This piece holds two swivel casters at one end of a mobile robot, and a safety scanner above them. The same piece serves both ends.

Datum: floor level, the robot's centre line (y = 0), and x outward from the drive axle.

- Steel base plate: top at z = 41. Steel bulkhead: outer face at x = 250. Both can be welded to.
- Casters: 128 mm high, centred at x = 360, y = ±220, four M8 screws each on 80 (x) x 60 (y).
- Scanner mount, from above: M6 at x = 409 and 432, y = ±50.
- Two M4 posts at x = 430, y = ±160.
- Charging terminals beyond the deck, at z = 98, y = ±45, need a key from inboard.
- On an uneven floor with the drive wheels lifted, two diagonal casters carry everything: 1400 N each.
- Stay inside x = 500, y = ±325.
- 200 a year.

The casters need a flat seat 128 mm up, held at both ends. I fold one 6 mm S235 plate into an L. Its top runs from the bulkhead to x = 466, and its outer leg drops to the base plate. Both free edges are welded.

A caster stands 110 mm from the bulkhead on a span of about 213 mm, so 1400 N gives at most 74 N m. Beside the opening between the casters, 120 mm of plate takes it: 120 x 6²/6 = 720 mm³, or 103 MPa. In 4 mm that would be 233 MPa, right at S235's yield.

The caster holes are 9 mm, for screws with nuts on top. Scanner mount and posts get M6 and M4 threads in the plate itself, so those fit from above.

A 150 x 37 mm window in the outer leg lets a key through to the charging terminals. The laser cuts every opening before the fold, which has an 8 mm inner radius.

The part in CadQuery (millimetres):

```python
"""Caster deck."""

import cadquery as cq

BOTH = (-1, 1)
CLEAR = {3: 3.4, 4: 4.5, 5: 5.5, 6: 6.6, 8: 9}
BASE_Z, BASE_T = 35, 6
BASE_TOP = BASE_Z + BASE_T
BULKHEAD_X = 250
CASTER_X = 360
CASTER_Y = 220
CASTER_H = 128
CASTER_HOLES = [(a * 40, b * 30) for a in BOTH for b in BOTH]  # 80 x 60 caster plate
CASTER_DECK_T, CASTER_DECK_END, CASTER_DECK_Y = 6, 466, 270
CASTER_DECK_TOP = CASTER_H + CASTER_DECK_T
SCANNER_X = 487
SCANNER_PLATE_HOLES = [(x, s * 50) for x in (-78, -55) for s in BOTH]
SLOT_POST = (430, 160)
CHARGE_Z = 98


def rounded_block(xs, ys, zs, along, r):
    """A block between two values on each axis, its edges along one axis rounded."""
    (x0, x1), (y0, y1), (z0, z1) = xs, ys, zs
    block = cq.Workplane("XY", origin=(x0, y0, z0)).box(x1 - x0, y1 - y0, z1 - z0, centered=False)
    return block.edges("|" + along).fillet(r)


top, t = CASTER_DECK_TOP, CASTER_DECK_T
r = 8  # inside the bend

deck = (
    cq.Workplane("XZ")
    .moveTo(CASTER_DECK_END, BASE_TOP)
    .lineTo(CASTER_DECK_END, top - r - t)
    .tangentArcPoint((CASTER_DECK_END - r - t, top), relative=False)
    .lineTo(BULKHEAD_X, top)
    .lineTo(BULKHEAD_X, CASTER_H)
    .lineTo(CASTER_DECK_END - r - t, CASTER_H)
    .tangentArcPoint((CASTER_DECK_END - t, top - r - t), relative=False)
    .lineTo(CASTER_DECK_END - t, BASE_TOP)
    .close()
    .extrude(CASTER_DECK_Y, both=True)
)
deck = deck.cut(rounded_block((280, 350), (-150, 150), (CASTER_H, top), "Z", 20))
deck = (
    deck.copyWorkplane(cq.Workplane("XY", origin=(0, 0, top)))
    .pushPoints([(CASTER_X + x, s * CASTER_Y + y) for x, y in CASTER_HOLES for s in BOTH])
    .hole(CLEAR[8], t)
    .pushPoints([(SCANNER_X + x, y) for x, y in SCANNER_PLATE_HOLES])
    .hole(6, t)
    .pushPoints([(SLOT_POST[0], s * SLOT_POST[1]) for s in BOTH])
    .hole(4, t)
)
# a key reaches the charging leads
deck = deck.cut(
    rounded_block((CASTER_DECK_END - t, CASTER_DECK_END), (-75, 75), (CHARGE_Z - 30, CHARGE_Z + 7), "X", 6)
)

result = deck
```
